One finger releases the lever of a server drive tray by sliding this button to the right. Datum, in mm: x right of the drive's centre, y rearward from its front face, z up from the underside.
- It runs in a wall from y -35 to -33.5, through an opening 13.4 high centred on z 13, whose right edge is at x 39.8. Stops behind the wall face right at x 20.3.
- Behind the wall: a pocket from z 2 to 22.6, closed by shelves at y -31.5 along its top and bottom.
- Lever hook: its barb spans x 22 to 24.5, with its front face at y -33.1. It arrives from the front and must push the button aside.
- Spring: 5 across, 21 free, 0.6 N/mm, lying along x at y -30.7; its fixed end is at x 48.6.
- Release within 4 mm of travel and 10 N.
- Plastics should be UL 94 V-0; name any departure.
- Quantity: 200,000 a year.

Sliding decides the material: acetal runs well on the frame's plastic without grease. It is not V-0, and that is the departure to name.

The catch ends at x 22.3 and overlaps the barb by 2.2 mm. The neck's right side is at x 36.3, so it meets the opening's edge after 3.5 mm, 1.3 mm more than release needs. The catch's front is slanted, so the arriving hook pushes it aside.

Runners 1.6 mm thick lie behind the wall, above and below the body. They keep the button from falling out forwards, and their left ends meet the stops.

The spring enters through a slot and seats on a rib at x 31.4. Fitted at 17.2 mm, it gives 2.3 N at rest and 3.6 N at release, before friction.

The face is dished, and its right end stands about 2 mm further forward than its left, which gives the finger something to push on. The body is cored from behind for the injection mould, which leaves most walls 2 mm thick or less. They are not even: the head's right end stays solid, about 4 mm thick, and the catch is over 3 mm thick. Acetal can sink or form voids in such lumps, so the mould should be gated at the head's right end, where the part is thickest, to keep that end packed while it sets. The gate can't do this for the catch, which is fed through walls of about 2 mm that set first. Grooves in the catch's slanted front should leave it as ribs and a back under 2 mm thick; the hook can still slide on the ribs.

CAD program (CadQuery, mm):

```python
"""Button."""

from math import radians, tan
import cadquery as cq

DRAFT = 0.5  # the mouldings' inside corners are left sharp where a maker would round them
SLOPE = tan(radians(DRAFT))
PLAY = 0.2
HEIGHT = 26
FACE_Y = -41.5
MID = HEIGHT / 2
POCKET_Z = (2, 22.6)
GRID_Y = (-35, -33.5)
GRID_X = 39.8
PIVOT = cq.Vector(-41.5, -33.5)
HOOK_R = 63.5
BUTTON_X, BUTTON_H, STROKE = (25, 39.5), 13, 3.5
CAP_Y, CAP_H = -39.3, 11.8
CATCH_X, CATCH_LAND = PIVOT.x + HOOK_R + 0.3, 0.7
BUTTON_FACE = [(BUTTON_X[0], -42.4), (31, -42.2), (37.6, -44.8)]
HEAD_Y, CATCH_Y, BUTTON_REAR = -37.5, GRID_Y[1] + PLAY, -28.3
NECK_X, RUNNER_X, SEAT_X, CORE_Y, BUTTON_WALL = GRID_X - STROKE, (20.3, 40.6), 31.4, -40.5, 1.6
SPRING_D = 5


def block(x0, x1, z0, z1, root, end, hollow=False):
    """A drafted block from y = root, where its sizes hold, to y = end: plastic narrows that way, a hollow widens."""
    wide, long, high = x1 - x0, abs(end - root), z1 - z0
    lean = long * SLOPE * (-1 if hollow else 1)
    return (
        cq.Workplane("XY")
        .wedge(wide, long, high, lean, lean, wide - lean, high - lean, centered=(True, False, True))
        .rotate((0, 0, 0), (0, 0, 1), 0 if end > root else 180)
        .translate(((x0 + x1) / 2, root, (z0 + z1) / 2))
    )


left, low, high = BUTTON_X[0], MID - BUTTON_H / 2, MID + BUTTON_H / 2

# The plan: dished face, neck, and the catch with its lead-in
corners = [cq.selectors.NearestToPointSelector((x, y, MID)) for x, y in BUTTON_FACE[::2]]
plan = (
    cq.Workplane("XY")
    .moveTo(*BUTTON_FACE[0])
    .threePointArc(BUTTON_FACE[1], BUTTON_FACE[2])
    .lineTo(BUTTON_X[1], HEAD_Y)
    .lineTo(NECK_X + 0.05, HEAD_Y)
    .lineTo(NECK_X, CATCH_Y)
    .lineTo(CATCH_X, CATCH_Y)
    .lineTo(CATCH_X, CATCH_Y - CATCH_LAND)
    .lineTo(left, HEAD_Y - 1)
    .close()
    .extrude(HEIGHT)
    .edges(corners[0] + corners[1])
    .fillet(1)
)

button = (
    block(left - 5, BUTTON_X[1] + 5, low, high, CATCH_Y, CAP_Y)
    .union(block(left - 5, BUTTON_X[1] + 5, MID - CAP_H / 2, MID + CAP_H / 2, CAP_Y, FACE_Y - 5))
    .intersect(plan)
    .edges()
    .filter(lambda edge: edge.Center().y < CAP_Y - 0.5 and abs(edge.Center().z - MID) > 5)
    .fillet(0.5)
)
button = button.union(block(left, NECK_X, low, high, CATCH_Y, BUTTON_REAR))

# The runners, above and below, joined by the neck
x0, x1 = RUNNER_X
z0, z1 = POCKET_Z[0] + PLAY, POCKET_Z[1] - PLAY
runners = (
    cq.Workplane("XZ", origin=(0, CATCH_Y, 0))
    .polyline([
        (x0, z0), (x1, z0), (x1, low - 0.4), (NECK_X, low - 0.4),
        (NECK_X, high + 0.4), (x1, high + 0.4), (x1, z1), (x0, z1),
        (x0, high + 0.4), (left, high + 0.4), (left, low - 0.4), (x0, low - 0.4),
    ])
    .close()
    .extrude(-BUTTON_WALL)
)
button = button.union(runners)

# Cored from behind; the spring goes through a slot to the middle rib
for x0, x1 in ((left + BUTTON_WALL, SEAT_X - 1.4), (SEAT_X, NECK_X - BUTTON_WALL)):
    button = button.cut(block(x0, x1, low + 2, high - 2, CORE_Y, BUTTON_REAR, hollow=True))
button = button.cut(
    block(SEAT_X + 1, NECK_X + 1, MID - SPRING_D / 2 - PLAY, MID + SPRING_D / 2 + PLAY, CATCH_Y, BUTTON_REAR, hollow=True)
)

result = button
```
